This piece mounts a small planetary gear motor to a model truck and carries its output shaft; we need 50,000 a year. From its mounting face at x = 0, with the gears toward +x, it meets a bracket with a 20 mm hole for an h9 pilot 3 mm high and four M3 screws on a 26 mm circle at 0, 90, 180 and 270°, holds two flanged ball bearings (6 × 12 × 4, flange 13.6 × 0.8), and seats at x = 5.9 in a ring gear's 32.02 mm register, 0.8 deep, with two torque pockets 4.15 × 1.9 × 1.6 deep at radius 14.6, at 22.5 and 202.5°. Four M2.5 tie screws, heads 4.5 × 1.7, enter from the bracket side on a 28 mm circle at 45° and must stay below the face; peak torque is 1.18 N m, the bearings press with 221 and 143 N, and a carrier turns 0.3 mm behind.

The difficulty is fitting bearings, eight screws and a torque path into 5.9 mm plus the pilot. Die-cast zinc gives the lugs and pockets to size, which leaves only the register, pilot, bore, mounting face and holes to machine.

Both bearings share one 11.99 mm through bore, turned in the same chucking as the register, so the shaft lines up with the gears. A counterbore at each end sinks the bearing flanges flush.

Two lugs, 4 × 1.6 and 1.4 high, enter the ring's pockets. Each takes 1.18 / 0.0146 / 2 = 40 N, about 7 MPa in shear, and the tie screws are left to clamp. Their heads lie in pockets 3 mm deep, 1.3 mm below the face, open to the rim.

Eight pockets, 3.2 mm deep, even out the cast walls between the screw bosses. They open toward the gears, so they take nothing from the bracket's face. The M3 threads run right through.

CAD program (CadQuery, mm):

```python
"""Front flange. The brief's x is z here: the mounting face is at z = 0, the gears lie toward +z, and angles count from +X toward +Y."""

from math import cos, radians, sin
import cadquery as cq

FLANGE_D = 32
FRONT_T = 5.9
PILOT_D, PILOT_H = 20, 3
EDGE = 0.3  # lead-in chamfer
MOUNT_CIRCLE, MOUNT_THREAD = 26, 3  # 4 x M3 on a 26 mm pitch circle, right through, for the chassis bracket
TIE_CIRCLE, TIE_ANGLE = 28, 45
TIE_HOLE = 2.7
POCKET_W, POCKET_DEPTH = 5, 3
CAST_DRAFT = 3
CAST_FILLET = 0.4
CORING_R, CORING_RIB, CORING_BOSS, CORING_DEPTH = (8.6, 13.4), 1.8, 6.6, 3.2  # pockets that even out the cast walls
FRONT_CORING = range(0, 360, TIE_ANGLE)
LUG_R, LUG_ANGLE, LUG_L, LUG_W, LUG_H = 14.6, 22.5, 4, 1.6, 1.4  # two clock the ring and take its torque
LUG_DRAFT = 7
BEARING_D = 12
BEARING_FLANGE_D, BEARING_FLANGE_T, BEARING_FLANGE_PLAY = 13.6, 0.8, 0.2
BEARING_GRIP = 0.01  # a light press in one bore; their flanges stop the bearings inward, the carrier's hub and a circlip on the shaft outward


def polar(r, angle):
    return (r * cos(radians(angle)), r * sin(radians(angle)))


def coring(face, angles, beyond=0.0):
    """Pockets between a flange's screw bosses, one after each of these angles; the cores reach so far beyond the face."""
    floor = (
        cq.Sketch()
        .circle(CORING_R[1])
        .circle(CORING_R[0], mode="s")
        .polygon([(0, 0), polar(FLANGE_D, 0), polar(FLANGE_D, TIE_ANGLE), (0, 0)], mode="i")
        .parray(MOUNT_CIRCLE / 2, 0, TIE_ANGLE, 2)
        .circle(CORING_BOSS / 2, mode="s")
        .rect(FLANGE_D, CORING_RIB, mode="s")
        .reset()
        .vertices()
        .fillet(0.55)
        .reset()
    )
    pocket = (
        cq.Workplane("XY", origin=(0, 0, face - CORING_DEPTH))
        .placeSketch(floor)
        .extrude(CORING_DEPTH + beyond, taper=-CAST_DRAFT)
        .faces("<Z")
        .edges()
        .fillet(CAST_FILLET)
    )
    return [pocket.rotate((0, 0, 0), (0, 0, 1), angle) for angle in angles]


def lugs(face):
    """Two lugs on the face at this z."""
    return (
        cq.Workplane("XY", origin=(0, 0, face))
        .polarArray(LUG_R, LUG_ANGLE, 360, 2)
        .slot2D(LUG_L, LUG_W, 90)
        .extrude(LUG_H, taper=LUG_DRAFT)
    )


def bearing_mouth(face, way):
    """Section of the counterbore for a bearing's flange and the lead-in behind it, from the face inward."""
    seat, sink, floor = (BEARING_D - BEARING_GRIP) / 2, (BEARING_FLANGE_D + BEARING_FLANGE_PLAY) / 2, face + way * BEARING_FLANGE_T
    lip = seat + EDGE + BEARING_FLANGE_T - sink
    return [(sink + lip, face), (sink, face + way * lip), (sink, floor), (seat + EDGE, floor), (seat, floor + way * EDGE)]


def screw_pockets(beyond=0.0):
    """Pockets for the tie screws' heads, open to the rim."""
    return (
        cq.Workplane(cq.Plane(origin=(0, 0, POCKET_DEPTH), xDir=(1, 0, 0), normal=(0, 0, -1)))
        .polarArray(TIE_CIRCLE / 2 + 2, TIE_ANGLE, 360, 4)
        .slot2D(4 + POCKET_W, POCKET_W)
        .extrude(POCKET_DEPTH + beyond, taper=-CAST_DRAFT)
    )


r, pilot = FLANGE_D / 2, PILOT_D / 2
half_section = [
    (pilot - EDGE, -PILOT_H), (pilot, EDGE - PILOT_H), (pilot, 0), (r - EDGE, 0), (r, EDGE), (r, FRONT_T - EDGE), (r - EDGE, FRONT_T),
    *bearing_mouth(FRONT_T, -1), *reversed(bearing_mouth(-PILOT_H, 1)),
]
part = cq.Workplane("XZ").polyline(half_section).close().revolve(360, (0, 0), (0, 1))
part = part.cut(screw_pockets())
for pocket in coring(FRONT_T, FRONT_CORING):
    part = part.cut(pocket)
part = part.union(lugs(FRONT_T))

result = (
    part.copyWorkplane(cq.Workplane("XY", origin=(0, 0, FRONT_T)))
    .polarArray(TIE_CIRCLE / 2, TIE_ANGLE, 360, 4)
    .hole(TIE_HOLE)
    .polarArray(MOUNT_CIRCLE / 2, 0, 360, 4)
    .hole(MOUNT_THREAD)
)
```
